- When the user presses a button on top of a centrifuge rotor, this rod spreads two latch pawls below, so that the rotor lifts off.
- Datum: the rotor's axis, and the pawls' top faces as z = 0, upward.
- Pawls: 6 mm thick. Each has a spur whose face stands 1.6 mm from the axis, on opposite sides. Both must be pushed out to 5 mm.
- Button: underside at +78 when released, tapped M6 13 mm deep, travel 10 mm down.
- Guide: a 10.1 mm hole in the knob from +45 to +54. The knob's lower end, at +45, can serve as the upper stop.
- Clearance holes: 11 mm in the cap over the pawls, 12 mm in the hub up to +28. From there to the knob's lower end the hub is hollow, at least 22 mm wide.
- A spring of 12 mm inside diameter surrounds the rod from +54 to +78.
- A screw head lies at -14.
- Release force: 25 N at most.
- Spills may reach it. 2,500 a year.

A 10 mm press has to become 3.4 mm of sideways movement at each pawl. A cone does this without any further part. The tip starts at 0.8 mm across, which enters easily between spurs 3.2 mm apart, and widens to the full 10 mm over 9 mm of length. The pawls are therefore fully spread 1 mm before the button stops. Each millimetre of press moves a spur by about 0.5 mm, which keeps the push light. Pawls wedged by a run add friction, so the 25 N limit needs a test.

The rod is turned from 303 stainless bar, 88 mm long in all. Its 10 mm body runs in the knob's 10.1 mm hole. At full stroke the tip is 4 mm above the screw head.

A groove 8 mm across and 1.05 mm wide takes a standard clip, which meets the knob's lower end and stops the return. The top is an M6 stud 10 mm long, with a relief at its root so that the button seats on the shoulder.

The part in OpenSCAD (millimetres):

```openscad
// Release rod, about the rotor's axis. The pawls' top faces, the brief's zero, lie at z = 176 here.

$fn = 96;

PAWL_Z = 170;
PAWL_T = 6;
KNOB_END = 221;
BUTTON_Z = 254;
STROKE = 10;
ROD_R = 5;
ROD_TIP = PAWL_Z + PAWL_T;

STUD_L = 10;
ROD_NOSE = [[0, ROD_TIP], [0.4, ROD_TIP], [ROD_R, ROD_TIP + STROKE - 1]];
ROD_STUD = [
    [2.3, BUTTON_Z],
    [2.3, BUTTON_Z + 2],
    [3, BUTTON_Z + 2],
    [3, BUTTON_Z + STUD_L - 0.7],
    [2.3, BUTTON_Z + STUD_L]
];
CLIP_GROOVE = [8, 1.05];  // DIN 6799 8

r = CLIP_GROOVE[0] / 2;
low = KNOB_END - CLIP_GROOVE[1];

// A solid of revolution about z through points [radius, z].
module turned(points) {
    rotate_extrude() polygon(points);
}

turned(concat(
    ROD_NOSE,
    [[ROD_R, low], [r, low], [r, KNOB_END], [ROD_R, KNOB_END], [ROD_R, BUTTON_Z]],
    ROD_STUD,
    [[0, BUTTON_Z + STUD_L]]
));
```
